Insulate one side of a motor coil from its iron tooth and from the coil next door. The drive's bus reaches 680 V, and the winding may run at class F temperature, 155 °C.

In the tooth's section, measured from the motor's axis, the slot runs from the shoe at 21.7 mm to the yoke at 34.6 mm. The tooth's flank lies 3.1 mm from its middle line. The slot's other border is a line 15 degrees from that middle line, where the next tooth's coil begins. The iron is 51 mm long, and plastic saddles 3.8 mm high stand on both its ends.

The coil is wound onto the tooth with the insulation already in place, and nothing can be slid in afterward. Wire to bare iron must be 3 mm or more along the surface. Every tenth of a millimetre comes out of the copper's room. 288,000 a year.

The insulation has to be in place before winding and still close round the coil afterward. A creased sheet does both: its flaps stand open for the wire, then fold over it.

I take a 0.25 mm laminate of polyester film faced with aramid paper, cut from the roll on a steel-rule die and creased hot. A moulded wall would need more thickness and so cost copper.

Four creases, with a 0.3 mm inside radius, lead it along shoe, flank, yoke and the slot's border. The short flap folds in first and the long one lies over it, lapping by about 3 mm, so the coil side is fully enclosed. Where two coils meet, each brings its own liner, which puts two layers between phases.

The length is 56.6 mm. It stands 2.8 mm past the iron at each end, which with the sheet's own thickness gives 3 mm from wire to iron. It also stays 1 mm short of the saddles' tops.

The model, in build123d:

```python
"""Slot liner. Creased paper. Its flaps are held open while the tooth is wound, and then closed over the coil, the long one on top."""

import math
from build123d import *

DRAFT = 1.5
TEETH = 12
STACK = 51
PITCH = 360 / TEETH
TOOTH_W = 6.2
SHOE_X = 21.7
YOKE_X = 34.6
LINER_T, LINER_R, LINER_OVER, LINER_LAP, LINER_GAP = 0.25, 0.3, 2.8, 3.5, 0.1


def outline(corners, plane=Plane.XY):
    """A flat face through corners (x, y) or (x, y, radius)."""
    with BuildSketch() as flat:
        with BuildLine():
            Polyline(*[c[:2] for c in corners], close=True)
        make_face()
        for x, y, r in [c for c in corners if len(c) > 2]:
            fillet(flat.vertices().sort_by_distance((x, y, 0))[0], r)
    face = flat.sketch.face()
    return plane * (face if face.normal_at().Z > 0 else -face)


def lean(depth, angle=DRAFT):
    return depth * math.tan(math.radians(angle))


def slot_side(x, layers=1):
    """How far from the middle of its tooth a coil's wrap may reach, under so many layers of liner."""
    return lean(x, PITCH / 2) - (LINER_GAP + layers * LINER_T) / math.cos(math.radians(PITCH / 2))


LINER_L = STACK + 2 * LINER_OVER
LAP_X, FLAP_X = SHOE_X + LINER_LAP, SHOE_X + LINER_T + LINER_R  # the free ends of the short and the long flap
UNDER_FLAP = 1.1  # layers from the outside of the wrap to its short flap


def liner_corners(inside):
    """From the short flap's end round shoe, flank and yoke to the long flap's end."""
    t = LINER_T * inside
    r, shoe, flank, yoke = LINER_R + LINER_T - t, SHOE_X + t, TOOTH_W / 2 + t, YOKE_X - t
    ends = [x + lean(t, PITCH / 2) * math.cos(math.radians(PITCH / 2)) for x in (LAP_X, FLAP_X)]
    return [(ends[0], slot_side(ends[0], UNDER_FLAP + inside)), (shoe, slot_side(shoe, UNDER_FLAP + inside), r), (shoe, flank, r), (yoke, flank, r),
            (yoke, slot_side(yoke, inside), r), (ends[1], slot_side(ends[1], inside))]


with BuildPart() as liner:
    extrude(outline(liner_corners(False) + liner_corners(True)[::-1]), LINER_L / 2, both=True)

result = liner.part
```
